Above a cabinet's drawer, something must tie the two uprights together and carry the top's front. The uprights stand 415 mm apart and end level with the underside of the top, which is the datum for height. Their front edges are the datum for depth.

Each upright has a slot in its inner face, 8 mm wide and 11 mm deep, centred 14 mm behind the front. It is open at the top and ends flat 64.1 mm down. The top has holes for 6 mm dowels, 11 mm behind the front and 60 mm from each upright; the dowels enter this part by 15 mm.

The drawer's upper edge runs 66 mm below datum, flush with the front. A wooden stop, glued to this part's rear face 22 mm behind the front, takes a drawer pull of 200 N. The top puts 100 N on it. We need 60 a year.

A plain teak rail does this, 415 mm between shoulders, 64 mm high and 22 mm thick. Its lower edge clears the drawer by 2 mm.

The height is worth having because the upright slots are shallow: a tenon can only be 10 mm long, so its strength must come from its height. I run it the full 64 mm, which gives a glue face of 640 mm² on each cheek. At 7.8 mm thick it leaves 0.2 mm for glue. The shoulders in front and behind hide the slot.

Under the top's 100 N the rail hardly bends, and the 200 N pull on the drawer stop is only 100 N at each tenon. The slot's front wall takes it on the tenon's cheek, while the top's load bears on the flat seat below.

It is sawn from planed stock, tenoned on the router and bored in a jig for the two dowels, 16 mm deep. The rear face stays flat for glueing on the stop.

CAD program (FreeCAD, mm):

```python
"""Short front rail.

x = 0 is midway between the uprights. y = 0 is the rear face, 22 mm behind the front, and y runs forward.
z = 0 is the lower edge, 64 mm below the underside of the top, and z runs up.
"""

import FreeCAD as App
import Part
from FreeCAD import Vector

OVERALL_W = 1321
PLINTH_T = 15
WIDTH = OVERALL_W - 2 * PLINTH_T
SIDE, STEP_X = 16, 844
TALL_BAY = WIDTH - STEP_X - 2 * SIDE
GROOVE = 8
FIT = 0.2
TENON_T = GROOVE - FIT
TENON = 10
DOWEL_D = 6
DOWEL_L = 30
DOWEL_IN = 11
DOWEL_END = 60
DOWEL_HOLE = DOWEL_L / 2 + 1
FRONT_T, FRONT_RAIL = 22, 64
TENON_LINE = 8

length = TALL_BAY
dowels_above = (DOWEL_END - length / 2, length / 2 - DOWEL_END)

tenons = Part.makeBox(
    length + 2 * TENON, TENON_T, FRONT_RAIL,
    Vector(-length / 2 - TENON, TENON_LINE - TENON_T / 2, 0),
)

rail = Part.makeBox(length, FRONT_T, FRONT_RAIL, Vector(-length / 2, 0, 0))
holes = [
    Part.makeCylinder(DOWEL_D / 2, DOWEL_HOLE, Vector(x, DOWEL_IN, FRONT_RAIL - DOWEL_HOLE))
    for x in dowels_above
]

result = rail.fuse(tenons).cut(holes).removeSplitter()
Part.show(result)
```
